Eight M8 screws on a 68 mm circle clamp a robot's lower arm to its elbow reducer, each drawn up to 28 kN, and their 13 mm heads must not sink into the arm. The arm is an aluminium casting that yields at about 85 MPa. It offers a flat round seat, Ø90, with a Ø34 boss standing 3 mm high in the middle for a grease plug that must stay reachable. A cover lies 42 mm above the seat. The joint reverses under torques of up to 585 N m, so the preload has to last. We build 800 robots a year, each with one such joint, and they work in dusty shops.

A screw head alone bears on π/4 × (13² - 9²) = 69 mm², so 28 kN would press with about 400 MPa on metal that yields at 85. The load needs a much larger area, and one ring under all eight heads gives the most.

The ring is Ø89 outside, just inside the seat, and Ø43 inside, which clears the boss and leaves its plug free. Less the eight Ø9 holes, it bears on about 4,260 mm². That gives 8 × 28,000 / 4,260 = 53 MPa.

Thickness makes the pressure even. Neighbouring heads are about 13 mm apart, so at 8 mm thick the load, spreading at 45°, meets between them.

S355 resists the pressure under the heads better than mild steel. The ring is flat, so it is laser cut, then zinc plated against rust beside the aluminium.

The part in FreeCAD (millimetres):

```python
"""Elbow ring."""

import math

import FreeCAD as App
import Part
from FreeCAD import Vector

CLEAR = {3: 3.4, 4: 4.5, 5: 5.5, 6: 6.6, 8: 9, 10: 11, 16: 18, 20: 22}


def polar(r, angle):
    return r * math.cos(math.radians(angle)), r * math.sin(math.radians(angle))


def ring(count, pcd, start=0):
    return [polar(pcd / 2, start + 360 * k / count) for k in range(count)]


def cleared(spots, m):
    return [(u, v, CLEAR[m]) for u, v in spots]


def flat_piece(diameter, thickness, holes):
    """A round plate on z = 0, with through holes (u, v, d)."""
    blank = Part.makeCylinder(diameter / 2, thickness)
    drills = [Part.makeCylinder(d / 2, thickness + 2, Vector(u, v, -1)) for u, v, d in holes]
    return blank.cut(drills)


# cycloidal reducer size 25, 121 to 1, 245 N m, with main bearings
J3_GEAR = {"hub_pcd": 68, "hub_count": 8, "hub_screw": 8}
RING_T = 8

hub_bolts = ring(J3_GEAR["hub_count"], J3_GEAR["hub_pcd"])
result = flat_piece(89, RING_T, [(0, 0, 43), *cleared(hub_bolts, J3_GEAR["hub_screw"])])
Part.show(result)
```
